Design the turning half of a drone's gimbal motor. Heights count from the motor's mounting face. It runs in two bearings of 10 mm bore, at 0.2 to 5.2 mm and 16 to 21 mm, and bears on the upper one's inner ring. Below the lower one come a 0.5 mm shim and a 0.9 mm E-clip for a 7 mm groove, then a 6 mm sensor magnet whose near face is at -2.5 mm. A magnet ring of 47.4 mm bore and 50 mm outside is bonded on, with its top at 24.5 mm. The fixed tower ends at 22 mm. The camera's link seats at 29 mm, with a 4 mm centring hole and four M3 screws on a 17 mm circle. A hard landing loads it with 44 N across the axis, at 133 mm. One hundred a year, for outdoor use.

Spindle and bell are one turned piece. A pressed-in shaft would add a joint just where the bending is greatest.

At the upper bearing's face that moment is 44 N × 112 mm = 4.9 N m. On the 9.98 mm spindle it gives 50 MPa, against about 275 MPa yield, so 6061 will do without a steel shaft. The inner rings slide on with 0.02 mm of play and are bonded.

A 12.4 mm nose touches only the bearing's inner ring. The web above it is 3.5 mm thick and clears the tower by 0.5 mm. Its edge forms a spigot for the magnet ring, 0.05 mm under size for adhesive, with a rim that stops the ring at 24.5 mm.

The 24 mm seat gives the M3 threads 6.5 mm of depth, and a 3.97 mm pilot centres the link. Eight 9 mm holes let air through the web. A shallow recess in the spindle's end centres the magnet.

CAD program (OpenSCAD, mm):

```openscad
// Gimbal bell.

$fn = 192;
eps = 0.01;

M3 = 3;
MOTOR_D = 50;
BELL_TOP = 26;
SEAT_Z = 29;
RING_BORE = 47.4;
RING_TOP = 24.5;
BEARING_W = 5;
BEARING_Z = [0.2, 16];
WEB_Z = 22.5;
NOSE_Z = BEARING_Z[1] + BEARING_W;
BOND_GAP = 0.05;
SHIM_T = 0.5;  // a solid shim, picked in steps of 0.05 to fill the gap, passes the thrust from clip to bearing
SHIM_Z = BEARING_Z[0] - SHIM_T;
SHAFT_END = -2.5;
PILOT_D = 4;
PILOT_H = 4;
PILOT_PLAY = 0.03;
BELL_VENT_R = 17;
BELL_VENT_D = 9;
SPINDLE_D = 9.98;
SPINDLE_NOSE_D = 12.4;
SPINDLE_END = -3.3;
// DIN 6799 groove
SPINDLE_CLIP_D = 7;
SPINDLE_CLIP_T = 0.9;
SPINDLE_GROOVE_W = 1.1;
MAGNET_SEAT_D = 6.1;
SPINDLE_CLIP_Z = SHIM_Z - SPINDLE_CLIP_T;
LINK_SEAT_D = 24;
LINK_PCD = 17;

// From the nose that bears on the upper bearing, round the magnet ring's spigot, to the seat.
function bell_section(nose_d, seat_d) =
    let (r = MOTOR_D / 2, spigot = (RING_BORE - BOND_GAP) / 2)
    [
        [nose_d / 2, NOSE_Z],
        [nose_d / 2, WEB_Z],
        [spigot - 0.3, WEB_Z],
        [spigot, WEB_Z + 0.3],
        [spigot, RING_TOP],
        [r, RING_TOP],
        [r, BELL_TOP - 0.7],
        [r - 2, BELL_TOP],
        [seat_d / 2, BELL_TOP],
        [seat_d / 2, SEAT_Z]
    ];

SHAFT_TOP = SEAT_Z + PILOT_H;
SPINDLE_GROOVE_TOP = SPINDLE_CLIP_Z + SPINDLE_GROOVE_W;

r = SPINDLE_D / 2;
groove = SPINDLE_CLIP_D / 2;
pilot = (PILOT_D - PILOT_PLAY) / 2;

// A round cutter from z0 to z1, running past both ends by eps.
module hole(d, z0, z1) {
    translate([0, 0, z0 - eps])
        cylinder(d = d, h = z1 - z0 + 2 * eps);
}

module turned_body() {
    rotate_extrude()
        polygon(concat(
            [
                [0, SPINDLE_END],
                [r - 0.3, SPINDLE_END],
                [r, SPINDLE_END + 0.3],
                [r, SPINDLE_CLIP_Z],
                [groove, SPINDLE_CLIP_Z],
                [groove, SPINDLE_GROOVE_TOP],
                [r, SPINDLE_GROOVE_TOP],
                [r, NOSE_Z]
            ],
            bell_section(SPINDLE_NOSE_D, LINK_SEAT_D),
            [
                [pilot, SEAT_Z],
                [pilot, SHAFT_TOP - 0.4],
                [pilot - 0.4, SHAFT_TOP],
                [0, SHAFT_TOP]
            ]
        ));
}

difference() {
    turned_body();

    // magnet seat, a blind pocket with its floor at SHAFT_END
    translate([0, 0, SPINDLE_END - eps])
        cylinder(d = MAGNET_SEAT_D, h = SHAFT_END - SPINDLE_END + eps);

    // bell vents
    for (k = [0:7])
        rotate([0, 0, 45 * k])
            translate([BELL_VENT_R, 0, 0])
                hole(BELL_VENT_D, WEB_Z, BELL_TOP);

    // link holes
    for (k = [0:3])
        rotate([0, 0, 45 + 90 * k])
            translate([LINK_PCD / 2, 0, 0])
                hole(M3, WEB_Z, SEAT_Z);
}
```
